On a toy car built by pupils, something has to keep each wheel clear of the chassis. This spacer does so at three of the four wheels; 150,000 are needed a year.

Measured from the car's centre line:
- the chassis ends in a flat face at 15.0 mm;
- the wheel's boss ends at 18.45 mm, in a flat ring up to 3.6 mm across;
- a gap of 0.25 mm should remain when the axle is centred.

The axle between them is a plain 2 mm steel shaft that turns in the chassis. The spacer is slid on by hand without force, and a child should not be able to fit it the wrong way round. It carries no weight, only side thrust below the car's own 0.22 N. It runs dry.

The length follows from the gap: 18.45 - 15.0 - 0.25 = 3.2 mm. Since that length sets the wheel's float, I mould the spacer to size instead of cutting tube.

The bore is 2.2 mm, loose on the 2 mm axle, so it slides on without force. Both ends of the bore have a 0.3 mm chamfer that finds the axle. The two ends are alike, so either may go first.

The outside is 5.5 mm. That covers the wheel's 3.6 mm ring, leaves a wall of 1.65 mm and gives small fingers something to hold. The outer edges are rounded by 0.2 mm.

Polypropylene is cheap and slides dry against the chassis at this thrust. With no grip to keep, the part needs no stiffer plastic.

CAD program (FreeCAD, mm):

```python
"""Collar. z runs outward along the axle; z = 0 is the end toward the chassis, 15.25 from the car's centre line when the axle is centred."""

import FreeCAD as App
import Part
from FreeCAD import Vector

LEAD_IN = 0.3
AXLE_D = 2
BEARING_D = AXLE_D + 0.2  # loose on the axle
COLLAR_D, COLLAR_L = 5.5, 3.2  # the length leaves a gap of 0.25 between chassis and wheel


def circles(shape, radius):
    return [e for e in shape.Edges
            if isinstance(e.Curve, Part.Circle) and abs(e.Curve.Radius - radius) < 1e-4]


collar = Part.makeCylinder(COLLAR_D / 2, COLLAR_L)
collar = collar.cut(Part.makeCylinder(BEARING_D / 2, COLLAR_L + 2, Vector(0, 0, -1)))
collar = collar.makeChamfer(LEAD_IN, circles(collar, BEARING_D / 2))
collar = collar.makeFillet(0.2, circles(collar, COLLAR_D / 2))

result = collar
Part.show(result)
```
